- One cheek stands on each side of a microscope's illuminator; together they carry the bar that holds a fibre light guide.
- Datum: x 0 is the illuminator's side face, x running outward; z 0 is the top of its low front part, 45 below its highest face; y 0 is the plane of its threads.
- Illuminator: M4 threads at z -21 and -8.
- Lamp bar: underside at z 58; an M4 screw comes down through it at x 19, y 0.
- Left side only: a flash monitor on a face 10 in front of y 0, with M4 screws at x 19, z -14, 0, 24 and 38. Its arm reaches back to the lamp through x -7 to 9, z 4 to 54, with the edges that run from front to back rounded 1.
- Right side only: a motor driver on the same front face, with M3 screws at x 14 and 32, z 6 and 32.
- Load: about 0.6 kg on the pair, moved up and down at 50 mm/s.
- 120 a year.

Left and right carry different units, but one shape can serve both. All holes lie in or run square through the middle plane of a block 20 thick, so a cheek turned half round fits the other side. That gives 120 alike, milled from 6061 plate and anodised.

The block is 38 deep and reaches from z -28 to 58. Above z 2 its inner side is cut back by 10, which leaves the monitor's arm 1 beside it and 2 below. The step's inner corner is rounded 5, and there the gap is smallest: 0.4 to the arm's rounded edge. The foot keeps its full depth against the illuminator.

Two M4 screws go in from the outer edge. Their heads are sunk 11, so 27 of metal lies under them and a 35 long screw gets 8 of thread. The monitor's lowest thread crosses between these two screws, with at least 1.7 of metal to either hole.

The bar's thread is 12 deep in the top end.

CAD program (FreeCAD, mm):

```python
"""Lamp cheek. One piece serves both sides: on the left it carries the flash monitor, on the right the motor driver.

z counts from the machine's floor: the brief's z 0 lies at 1170. Drawn as the right cheek, whose front looks to -y.
"""

import math
import FreeCAD as App
import Part
from FreeCAD import Vector


def grid(us, vs):
    return [(u, v) for u in us for v in vs]


def pair(half, middle=0):
    return (middle - half, middle + half)


CLEAR = {2: 2.4, 3: 3.4, 4: 4.5, 5: 5.5, 6: 6.6, 8: 9, 12: 13.5}
HEAD = {2: 3.8, 3: 5.5, 4: 7, 5: 8.5, 6: 10, 8: 13}
BODY_STEP = (-32, 1170)
BAR_Z = 1228
MONITOR_SCREWS = grid([19], (1156, 1170, 1194, 1208))
DRIVER_Z = 1189
DRIVER_SCREWS = grid((14, 32), pair(13, DRIVER_Z))
CHEEK_W = 38
CHEEK_T = 20
CHEEK_Z = 1142
CHEEK_SCREWS_Z = (1149, 1162)
STEP_X = 10
STEP_Z = BODY_STEP[1] + 2
STEP_R = 5


def holes(d, axis, start, end, at):
    """Cylinders between two coordinates along an axis, at points given by the other two coordinates."""
    low, high = sorted((start, end))
    cylinders = []
    for u, v in at:
        base, direction = {
            "x": (Vector(low, u, v), Vector(1, 0, 0)),
            "y": (Vector(u, low, v), Vector(0, 1, 0)),
            "z": (Vector(u, v, low), Vector(0, 0, 1)),
        }[axis]
        cylinders.append(Part.makeCylinder(d / 2, high - low, base, direction))
    return cylinders


def counterbores(thread, axis, face, seat, end, at):
    return holes(CLEAR[thread], axis, face, end, at) + holes(HEAD[thread] + 1, axis, face, seat, at)


# Side profile, with the step's inner corner rounded
y = -CHEEK_T / 2
arc_start = Vector(STEP_X, y, STEP_Z + STEP_R)
arc_end = Vector(STEP_X - STEP_R, y, STEP_Z)
arc_middle = Vector(
    STEP_X - STEP_R + STEP_R * math.cos(math.pi / 4),
    y,
    STEP_Z + STEP_R - STEP_R * math.sin(math.pi / 4),
)
sides = Part.makePolygon([
    arc_end,
    Vector(0, y, STEP_Z),
    Vector(0, y, CHEEK_Z),
    Vector(CHEEK_W, y, CHEEK_Z),
    Vector(CHEEK_W, y, BAR_Z),
    Vector(STEP_X, y, BAR_Z),
    arc_start,
])
corner = Part.Arc(arc_start, arc_middle, arc_end).toShape()
profile = Part.Face(Part.Wire(sides.Edges + [corner]))
cheek = profile.extrude(Vector(0, CHEEK_T, 0))

cheek = cheek.cut(
    counterbores(4, "x", CHEEK_W, 27, 0, grid([0], CHEEK_SCREWS_Z))
    + holes(4, "z", BAR_Z - 12, BAR_Z, [(CHEEK_W / 2, 0)])
    + holes(4, "y", *pair(CHEEK_T / 2), MONITOR_SCREWS)
    + holes(3, "y", *pair(CHEEK_T / 2), DRIVER_SCREWS)
)

result = cheek
Part.show(result)
```
